Force sensors in a falling test dummy are too weak for the blows that they must measure. This part goes over each sensor and receives the blow. There are three in a dummy: 36 a year.

- Sensor: 28 mm square, 12 high, good for 5 kN, at which it shortens by about 2 µm. A plug 7 mm thick leaves one side at mid-height. It has an 8.4 mm central hole.
- It must record blows of up to 40 kN without overload.
- The sensor stands on a flat ground steel seat with a central M8 thread, 16 mm deep. The narrowest seat is 45 mm across.
- The dummy's skin lies 48 mm out from one seat and 58 from the others, with a 60 mm hole round each. Both are measured on the screw's axis; at the first seat the skin slopes back to 33 mm at the hole's upper edge.
- A soft pad, 20 mm thick, goes on the outer end. It must stand out of the skin; the metal must not.

The cap has to share the load, not just pass it on. I let its rim stand on the same seat as the sensor, so both shorten together and the stiffer rim takes most.

In C45 steel at 58 mm diameter, the rim round a 30 mm square pocket is 1,627 mm². Over 12 mm it is about eleven times as stiff as the sensor, which gives 60 kN. On the 45 mm seat part of the rim overhangs, and about 50 kN is left. That still covers 40, but the screw's preload counts too. At the usual 25 N m an M8 of class 8.8 pulls about 16 kN, and 56 kN in all would overload the sensor. The screw is therefore tightened to 10 N m only: about 6 kN, and 46 in all.

The share depends on microns. Rim and pocket floor are therefore ground in one holding, and each cap is lapped to its sensor and calibrated in place.

The cap is turned; the pocket and a 9 mm slot for the plug are milled. It is 46 mm long, so on the axis metal stays under the skin, and the pad stands out by 8 mm or more. Where the skin slopes back to 33 mm, though, 13 mm of the cap's side stands out bare. A cap of 33 mm would cure that, but its pad would end at 53 mm, 5 mm under the skin at the other two seats. I therefore ask the designer of the dummy's shell for a collar round that hole, 60 mm in bore and reaching 48 mm out from the seat all round. Its wall is 2.5 mm, for the shell ends that far above the hole. The cap then lies 2 mm below the collar's edge; without the collar it fails the brief at that seat. The M8 screw's head is sunk 10 mm, and its 36 mm grip puts 14 mm of an M8 × 50 into the seat.

CAD program (build123d, mm):

```python
"""Strike cap. A force shunt. Its rim and the sensor in its pocket bear on the same ground seat under the screw's preload; the rim is eleven times the stiffer,
so the sensor's 5 kN read as 60 kN on the cap, or about 50 on the narrowest seat, preload included. Rim and pocket floor are ground; each cap is lapped to its sensor and calibrated in place."""

from build123d import *

SENSOR = (28, 12)
STRIKE_D = 58
STRIKE_L = 46
STRIKE_GRIP = 36
CUT = Mode.SUBTRACT
LEAD_IN = 0.5


def panel(u, v, r=0, mode=Mode.ADD):
    """A rectangle between two values each way."""
    with Locations((sum(u) / 2, sum(v) / 2)):
        size = abs(u[1] - u[0]), abs(v[1] - v[0])
        RectangleRounded(*size, r, mode=mode) if r else Rectangle(*size, mode=mode)


def shaped(corners):
    """An outline through corners (u, v) or (u, v, radius)."""
    points = [c[:2] for c in corners]
    clockwise = sum(a[0] * b[1] - b[0] * a[1] for a, b in zip(points, points[1:] + points[:1])) < 0
    with BuildSketch(mode=Mode.PRIVATE) as outline:
        Polygon(*(points[::-1] if clockwise else points), align=None)
        for u, v, *radius in corners:
            if radius:
                fillet(outline.vertices().sort_by_distance((u, v, 0))[0], radius[0])
    return outline.sketch


def turned(profile):
    """Revolves corners (radius, z) about Z."""
    revolve(Plane.XZ * shaped(profile), Axis.Z)


SENSOR_POCKET, SENSOR_SLOT = (30, 3.5), 9

r, c = STRIKE_D / 2, LEAD_IN
with BuildPart() as part:
    turned([(4.5, 0), (r - c, 0), (r, c), (r, STRIKE_L - c), (r - c, STRIKE_L), (7.25, STRIKE_L), (7.25, STRIKE_GRIP), (4.5, STRIKE_GRIP)])
    with BuildSketch():
        RectangleRounded(SENSOR_POCKET[0], SENSOR_POCKET[0], SENSOR_POCKET[1])
        panel((0, STRIKE_D), (-SENSOR_SLOT / 2, SENSOR_SLOT / 2))
    extrude(amount=SENSOR[1], mode=CUT)

result = part.part
```
